Design the propeller that lifts a toy quadcopter when it turns clockwise, seen from above. It must give 0.35 N at 3,900 rpm for 4.4 mN m, and about 0.6 N at 5,000 rpm. It sits on a steel hexagon, 2.55 mm across flats, between heights 19 and 24.5 mm above the body's seam; the hexagon's end has an M1.6 thread for a 4 mm screw with a 3.2 mm head. The bearing tube below ends at 19, and motor leads 15 to 24 mm from the axis loop up to 23. The next rotor's axis is 170 mm away. Blades strike furniture, and owners fit spares themselves, so this one must be told from those that turn the other way. The pods it belongs on have a pip 1.8 mm across in the middle of their undersides. Two per aircraft make 120,000 a year.

Low power in hover calls for a large disc. At 140 mm, two equal rotors 170 mm apart keep 30 mm between them. PP bends when a blade hits something, and injection moulding gives the twisted shape in one shot.

Each of the two blades is 24 mm wide at 31 degrees near the root (14 mm radius) and 17 mm wide at 16 degrees at 56 mm, since the outer part moves faster. It is 0.77 mm thick and thickens to 1.6 mm at the hub, where bending is greatest.

The hub is 20 mm long, which lifts the blades' lowest edge to about 26, clear of the leads. A hexagonal socket 5.1 mm deep, with 0.04 mm of play at each flat, takes the torque. The screw goes down a well in the hub's top and clamps a 1.2 mm floor.

A pip 1.8 mm across under each blade marks the clockwise hand. The blade slopes at about 20 degrees there, so a pip with a flat top 0.3 mm under the blade's mid-thickness would stop up to 0.25 mm short of it on the leading side and leave a slot that would lock in the mould. The pip therefore runs up into the blade and ends along its slope at mid-thickness, so it meets the underside all round.

The part in FreeCAD (millimetres):

```python
"""Propeller A."""

import math
import FreeCAD as App
import Part
from FreeCAD import Vector

PIP_D, PIP_H, PIP_R = 1.8, 0.4, 16  # pips pair the clockwise propellers with their pods
SCREW_HEAD_D = 3.2
TOWER_TOP = 19
SHAFT_TOP = 24.5
HEX_AF = 2.55
PROP_SCREW_D = 1.6
PROP_D, BLADE_T, HUB_D, HUB_TOP, HUB_FLOOR = 140, 0.77, 6, 39.6, 1.2
ROOT_T, ROOT_R = 1.6, 12  # a blade thickens from this radius to the hub
BLADE = [(2, 1.2, 38, -1.2, 36.8, 0.1), (4.5, 4.6, 38.6, -5.2, 33, 0.8), (8.5, 6, 39, -10.6, 27.6, 1.9), (14, 6, 39, -14.8, 26.4, 2.5), (24, 5.8, 38.9, -14.2, 28.1, 2.3),
         (40, 5.4, 38.7, -12.6, 31, 1.9), (56, 5, 38.4, -11, 33.8, 1.5), (66, 4.7, 38.2, -10, 35.4, 1.2), (69, 4, 38.1, -8.6, 36, 1), (PROP_D / 2, 2.6, 38, -6.6, 36.5, 0.7)]
HUB_UNDER = TOWER_TOP + 0.4


def tan(degrees):
    return math.tan(math.radians(degrees))


def boss(d, end, root, draft):
    """A round post along z, d across at its free end, which widens toward its root."""
    wide = d / 2 + abs(root - end) * tan(draft)
    r1, r2 = (d / 2, wide) if end < root else (wide, d / 2)
    return Part.makeCone(r1, r2, abs(root - end), Vector(0, 0, min(end, root)))


def bore(d, z0, z1):
    return Part.makeCylinder(d / 2, abs(z1 - z0), Vector(0, 0, min(z0, z1)))


def evened(rows, count, measured):
    """Rows at even steps on curves that pass through the given ones and never overshoot them."""
    steps = [math.dist(a[:measured], b[:measured]) for a, b in zip(rows, rows[1:])]
    rates = [[(v - u) / h for u, v in zip(a, b)] for a, b, h in zip(rows, rows[1:], steps)]
    slopes = [rates[0], *([2 * p * q / (p + q) if p * q > 0 else 0 for p, q in zip(a, b)] for a, b in zip(rates, rates[1:])), rates[-1]]
    out = []
    for i in range(count):
        s, k = i * sum(steps) / (count - 1), 0
        while k < len(steps) - 1 and s > steps[k]:
            s, k = s - steps[k], k + 1
        t, h = s / steps[k], steps[k]
        out.append([(1 + 2 * t) * (1 - t) ** 2 * a + t * (1 - t) ** 2 * h * p + t * t * (3 - 2 * t) * b + t * t * (t - 1) * h * q for a, b, p, q in zip(rows[k], rows[k + 1], slopes[k], slopes[k + 1])])
    return out


def camber_line(row, hand):
    """Points from a blade's leading edge to its trailing edge, and the normal at each."""
    x, y0, z0, y1, z1, camber = row
    lead, chord = Vector(x, hand * y0, z0), Vector(0, hand * (y1 - y0), z1 - z0)
    up = Vector(0, hand * chord.z, -hand * chord.y)
    up.normalize()
    line = []
    for t in (0, 0.25, 0.5, 0.75, 1):
        normal = up - chord * (4 * camber * (1 - 2 * t) / chord.Length ** 2)
        normal.normalize()
        line.append((lead + chord * t + up * (4 * camber * t * (1 - t)), normal))
    return line


def spline(points):
    curve = Part.BSplineCurve()
    curve.interpolate(points)
    return curve.toShape()


def blade_section(row, hand):
    line = camber_line(row, hand)
    thick = BLADE_T + (ROOT_T - BLADE_T) * (max(ROOT_R - row[0], 0) / (ROOT_R - HUB_D / 2)) ** 2
    upper, lower = ([p + n * (way * thick / 2) for p, n in line] for way in (1, -1))
    lead, trail = (p + n.cross(Vector(way * hand, 0, 0)) * (thick / 2) for (p, n), way in ((line[0], 1), (line[-1], -1)))
    return Part.Wire([spline(upper), Part.Arc(upper[-1], trail, lower[-1]).toShape(), spline(lower[::-1]), Part.Arc(lower[0], lead, upper[0]).toShape()])


def blade_rows():
    return evened(BLADE[:4], 7, 5)[:-1] + evened(BLADE[3:8], 10, 1) + BLADE[8:]


hand = -1

blade = Part.makeLoft([blade_section(row, hand) for row in blade_rows()], True, False, False, 8)
middle, normal = camber_line(min(blade_rows(), key=lambda row: abs(row[0] - PIP_R)), hand)[1]

# ends along the blade's slope at mid-thickness, so that no slot is left under the blade
pip = boss(PIP_D, middle.z - BLADE_T - PIP_H, middle.z + BLADE_T, 10).translated(Vector(middle.x, middle.y, 0))
above = Part.makeBox(10, 10, 10, Vector(-5, -5, 0))
above.Placement = App.Placement(middle, App.Rotation(Vector(0, 0, 1), normal))
pip = pip.cut(above)

profile = [(0, HUB_UNDER), (HUB_D / 2 - 0.65, HUB_UNDER), (HUB_D / 2 - 0.25, HUB_UNDER + 1), (HUB_D / 2, HUB_TOP - 3), (HUB_D / 2 - 0.1, HUB_TOP), (0, HUB_TOP), (0, HUB_UNDER)]
hub = Part.Face(Part.makePolygon([Vector(0, r, z) for r, z in profile])).revolve(Vector(0, 0, 0), Vector(0, 0, 1), 360)

parts = [blade, pip] if hand < 0 else [blade]
prop = hub.multiFuse([part.rotated(Vector(0, 0, 0), Vector(0, 0, 1), angle) for angle in (0, 180) for part in parts])

prop = prop.cut(boss(SCREW_HEAD_D + 0.3, SHAFT_TOP + HUB_FLOOR, HUB_TOP + 1, 0.6))
prop = prop.cut(bore(PROP_SCREW_D + 0.2, SHAFT_TOP, SHAFT_TOP + HUB_FLOOR))
prop = prop.cut(boss(HEX_AF, HUB_UNDER + 0.5, HUB_UNDER, 30))

hex_r = (HEX_AF / 2 + 0.04) / math.cos(math.radians(30))
corners = [Vector(hex_r * math.cos(math.radians(60 * i)), hex_r * math.sin(math.radians(60 * i)), SHAFT_TOP) for i in range(6)]
socket = Part.Face(Part.makePolygon(corners + corners[:1])).extrude(Vector(0, 0, HUB_UNDER - SHAFT_TOP))
prop = prop.cut(socket)

result = prop
Part.show(result)
```
